- One of four legs under a short roller conveyor for 50 kg bags.
- The conveyor's side channel has its underside 205 mm above the floor, with a flange 36 mm wide to stand under. A foot plate 6.35 mm thick lies on the floor.
- A square tie tube, 38.1 mm with a 3.2 mm wall, is welded end-on to the leg's inner face. Its centre is 27.7 mm above the leg's lower end and 13 mm to one side of the leg's centre line.
- Load: 0.5 kN down, and bumps of 2 kN from pallet trucks, 100 mm above the floor.
- Dusty floor, washed now and then.
- 240 a year.

The weight is trivial; the pallet trucks decide the section. A 76.2 mm square tube with a 3.2 mm wall sees only about 10 MPa from a 2 kN bump, even if its foot alone holds it. S235 tube is sawn square to 198.65 mm, the height between foot plate and channel, and needs no other shaping than the hole and the drain notch below.

The one hole is 5 mm, 40 mm above the lower end, in the face toward the tie. It opens inside the end of the tie tube, so the two hollows are joined.

The channel's flange covers only 36 mm of the leg's width, and the rest of the top stays open. That lets the air out but also lets dust and wash water in. The foot plate is welded on below and the hole's lower edge is 37.5 mm up, so without a drain the water stands that deep and rusts the leg from inside. Nor is the leg cheap to replace, as it is welded to channel, foot plate and tie. So it has a drain: a notch 10 mm wide and 8 mm high in the lower edge of the face away from the tie, which the foot plate's weld leaves open.

The part in OpenSCAD (millimetres):

```openscad
// Leg.

$fn = 96;
eps = 0.01;

T6 = 6.35;
TUBE_WALL = 3.175;
BED_Z = 205;
LEG = 76.2;
DRAIN = [10, 8];  // notch in the lower edge: width, height

width = LEG;
length = BED_Z - T6;

module rounded_rectangle(w, h, radius) {
    offset(r = radius)
        square([w - 2 * radius, h - 2 * radius], center = true);
}

module tube_section(w, h, wall, radius) {
    difference() {
        rounded_rectangle(w, h, radius);
        rounded_rectangle(w - 2 * wall, h - 2 * wall, radius - wall);
    }
}

module tube() {
    difference() {
        linear_extrude(height = length)
            tube_section(width, width, TUBE_WALL, 2 * TUBE_WALL);

        // vent
        translate([0, -width / 2 - eps, 40])
            rotate([-90, 0, 0])
                cylinder(d = 5, h = TUBE_WALL + 2 * eps);

        // drain, away from the tie; the foot plate's weld leaves it open
        translate([0, width / 2, 0])
            cube([DRAIN[0], 3 * TUBE_WALL, 2 * DRAIN[1]], center = true);
    }
}

tube();
```
